This piece joins a mower's cutting disc to its motor shaft at 2,900 rpm, with up to 0.4 Nm. It has to run true, and come off with a straight driver from below.

Datum: the disc's upper face, z up along the shaft.

- Shaft: 10 mm, stepped down to 8 mm at z 17 and ending at z -2. A 2 x 2 key stands 0.8 mm proud, with 8 mm of straight length. The end is tapped M4, for a screw with a washer 12 mm across.
- Disc: plastic, 3 mm thick, centre hole 14.1 mm with a 0.55 mm chamfer on its upper edge, three 4.3 mm holes at 13 mm radius, at 60, 180 and 300 degrees. M4 x 8 screws come from below.
- A fixed collar with a 20 mm bore surrounds the shaft from z 12.8 upward, to keep grass out.

Wet clippings all season. We build 20,000 mowers a year.

True running decides the process. Bore, flange face and spigot are turned in one chucking, so the disc sits square and centred on the shaft. Aluminium 6061-T6 cuts fast, resists wet grass and holds threads.

The hub reaches from z -2.5 to z 17. The shaft ends at -2, so the washer bears on the hub and draws it up against the shaft's step. The 14 mm spigot centres the disc.

The flange is 36 mm across and 6 mm thick. The M4 x 8 screws pass 3 mm of disc and hold in 5 mm of thread. Above it the body is 18 mm across, which leaves a 1 mm gap in the collar as a labyrinth.

A broached keyway takes the torque: 0.4 Nm at 4 mm radius is 100 N, and over 0.8 x 8 mm of key that presses with about 16 MPa. A 1 mm fillet joins body and flange.

The part in build123d (millimetres):

```python
"""Hub. Turned aluminium with a keyway; its flange stands on z = 0. A screw in the shaft's end draws it up against the shaft's shoulder."""

import math
from build123d import *

CUT = Mode.SUBTRACT


def tan(degrees):
    return math.tan(math.radians(degrees))


def polar(radius, degrees, x=0.0, y=0.0):
    return x + radius * math.cos(math.radians(degrees)), y + radius * math.sin(math.radians(degrees))


def thirds(radius, start=0):
    return [polar(radius, start + 120 * k) for k in range(3)]


def oblong(width, length, radius=0.0, x=0.0, y=0.0):
    return [(x + i * width / 2, y + j * length / 2, radius) for i, j in ((1, -1), (1, 1), (-1, 1), (-1, -1))]


def outline(corners, grow=0.0, z=0.0):
    """A closed wire through corners (x, y, radius), grown outward."""
    spots = [Vector(c[0], c[1], z) for c in corners]
    turn = math.copysign(1, sum(a.cross(b).Z for a, b in zip(spots, spots[1:] + spots[:1])))
    runs = []
    for k, corner in enumerate(corners):
        a, b = (spots[k] - spots[k - 1]).normalized(), (spots[(k + 1) % len(spots)] - spots[k]).normalized()
        bend = math.atan2(a.cross(b).Z, a.dot(b))
        spot = spots[k] + Vector(a.Y + b.Y, -a.X - b.X) * (turn * grow / (1 + a.dot(b)))
        if len(corner) > 2 and corner[2]:
            radius = max(corner[2] + grow * math.copysign(1, bend * turn), 0.4)
            leg = radius * math.tan(abs(bend) / 2)
            runs.append((spot - a * leg, spot + (b - a).normalized() * radius * (1 / math.cos(bend / 2) - 1), spot + b * leg))
        else:
            runs.append((spot,))
    edges = []
    for run, following in zip(runs, runs[1:] + runs[:1]):
        if len(run) == 3:
            edges.append(Edge.make_three_point_arc(*run))
        if (following[0] - run[-1]).length > 1e-6:
            edges.append(Edge.make_line(run[-1], following[0]))
    return Wire(edges)


def prism(corners, z0, z1, draft=0.0, grow=0.0):
    """The outline at z0, drawn to z1. It narrows on the way by the draft, or widens if that is negative."""
    if not draft:
        return Solid.extrude(Face(outline(corners, grow, z0)), (0, 0, z1 - z0))
    return Solid.make_loft([outline(corners, grow, z0), outline(corners, grow - abs(z1 - z0) * tan(draft), z1)], ruled=True)


def turned(*corners):
    """A section (radius, z, corner radius) revolved about z."""
    return Solid.revolve(Plane.XZ * Face(outline(corners)), 360, Axis.Z)


def peg(diameter, z0, z1, draft=0.0):
    """A round boss or hole of that diameter at z0, narrowing toward z1."""
    return turned((0, z0), (diameter / 2, z0), (diameter / 2 - abs(z1 - z0) * tan(draft), z1), (0, z1))


HUB_FLANGE, HUB_BODY, HUB_SPIGOT, HUB_BORE, HUB_SCREW_R = (36, 6), (18, 17), (14, 2.5), 8, 13  # heights from z = 0, the spigot's downward
KEY_W = 2
KEYWAY_R = 5
EASE, BORE_EASE, HUB_FILLET = 0.5, 0.3, 1

(flange, thick), (body, high), (spigot, drop) = HUB_FLANGE, HUB_BODY, HUB_SPIGOT
with BuildPart() as hub:
    add(turned((HUB_BORE / 2, -drop), (spigot / 2 - EASE, -drop), (spigot / 2, EASE - drop), (spigot / 2, 0, 0.4), (flange / 2 - EASE, 0), (flange / 2, EASE), (flange / 2, thick - EASE), (flange / 2 - EASE, thick),
               (body / 2, thick, HUB_FILLET), (body / 2, high - EASE), (body / 2 - EASE, high), (HUB_BORE / 2 + BORE_EASE, high), (HUB_BORE / 2, high - BORE_EASE)))
    with Locations(*thirds(HUB_SCREW_R, 60)):
        add(peg(4, 0, thick), mode=CUT)
    add(prism(oblong(KEYWAY_R, KEY_W, 0, KEYWAY_R / 2), -drop, high), mode=CUT)

result = hub.part
```
